A robot trails its 20 mm mains cable from the tip of a swinging steel arm, and the cable must turn down there without rubbing on an edge. The arm is a channel with a 4 mm web and upright cheeks 72 mm apart inside. An opening in the web, 36 mm wide, runs 70 mm out to the tip.

From the opening's inner edge and the web's top face, the cable arrives with its centre 18 mm up. Two M6 screws can go through the web 28 mm inboard, 21 mm to each side. The cable pulls with up to 150 N, swings about and is wet and dusty. Sixty a year.

The cable needs a smooth curved groove that changes from level to steeply down. In steel that would be several bent and welded pieces with edges to dress. At 60 a year a mould doesn't pay either, so it is printed from PA12 powder.

The groove leads the cable's centre round a 120 mm radius, six times its diameter, through 70°. Four diameters, or 80 mm, are enough for a fixed rubber cable, but one that moves under pull wants about six. The groove is 21 mm wide with a round floor, and its sides rise 5 mm past the cable's middle. A cable that hangs plumb or swings aside bends over the groove's edges, and would chafe on sharp ones, so its lips and both its ends are rounded by 3 mm. The body is 34 mm wide and drops through the opening with 1 mm to each side.

A 7 mm thick foot, 58 mm wide, spreads the two M6 screws on the web. With 150 N in the cable, the curve is pressed with 2 × 150 × sin 35° = 172 N. On a 63 mm lever that makes 10.8 Nm at its root. If the 34 mm wide body joined the foot there over only 7 mm of height, the stress would be about 39 MPa, four fifths of the strength of printed PA12, and it would fall on a sharp corner: too much for a pull that keeps coming back. So the grooved body runs on 20 mm inboard over the foot, which still ends short of the screws' heads. Its full section takes the bending with about 8 MPa, low for this nylon. The foot alone reaches on to the screws, 10 mm further, with about 8 MPa too.

CAD program (CadQuery, mm):

```python
"""Cable saddle. Leads the trailing cable down off the arm in a wide groove, clear of all steel edges.

Drawn where it sits on the arm: x = 0 is the arm's pivot and z = 0 the web's underside.
The opening's inner edge lies at x = -375, the web's top face at z = 4, and the tip toward -x.
"""

import cadquery as cq

CLEAR = {3: 3.4, 4: 4.5, 5: 5.5, 6: 6.6, 8: 9, 10: 11, 12: 13.5, 16: 17.5}  # ISO 273

CABLE_ARM_T = 4
CLAMP_H = 36
MAINS_D = 20
MAINS_Z = CABLE_ARM_T + CLAMP_H / 2
SADDLE_X, SADDLE_R, SADDLE_SWEEP, SADDLE_W, SADDLE_FOOT_T, SADDLE_SCREWS = -377, 120, 70, 34, 7, [(-347, -21), (-347, 21)]
SADDLE_RUN_ON, SADDLE_LIP, SADDLE_ROUND = 20, 5, 3  # inboard over the foot, up past the cable's middle, and on the edges that the cable bends over

top = MAINS_Z + SADDLE_LIP
section = (
    cq.Sketch()
    .push([(0, (CABLE_ARM_T + top) / 2)])
    .rect(SADDLE_W, top - CABLE_ARM_T)
    .reset()
    .push([(0, MAINS_Z + MAINS_D / 2)])
    .slot(MAINS_D, MAINS_D + 1, 90, mode="s")
    .reset()
)

bend = (0, MAINS_Z - SADDLE_R), (-1, MAINS_Z - SADDLE_R)
run_on = cq.Workplane("YZ", origin=(SADDLE_X, 0, 0)).placeSketch(section).extrude(SADDLE_RUN_ON)
curve = cq.Workplane("YZ", origin=(SADDLE_X, 0, 0)).placeSketch(section).revolve(SADDLE_SWEEP, *bend)
saddle = run_on.union(curve)

lips = saddle.edges("|X").edges(">Z")  # the rounding runs on from these along the curve
lower, inboard = [saddle.faces(end).edges("not <Z") for end in ("<X", ">X")]  # each end's edges but the one underneath
saddle = saddle.newObject([*lips.vals(), *lower.vals(), *inboard.vals()]).fillet(SADDLE_ROUND)

foot = (
    cq.Workplane("XY", origin=(SADDLE_X + 45 / 2, 0, CABLE_ARM_T))
    .box(45, 58, SADDLE_FOOT_T, centered=(True, True, False))
    .edges("|Z and <X")
    .fillet(4)
    .edges("|Z and >X")
    .fillet(6)
    .faces(">Z")
    .workplane(origin=(0, 0, 0))
    .pushPoints(SADDLE_SCREWS)
    .hole(CLEAR[6])
)

result = saddle.union(foot)
```
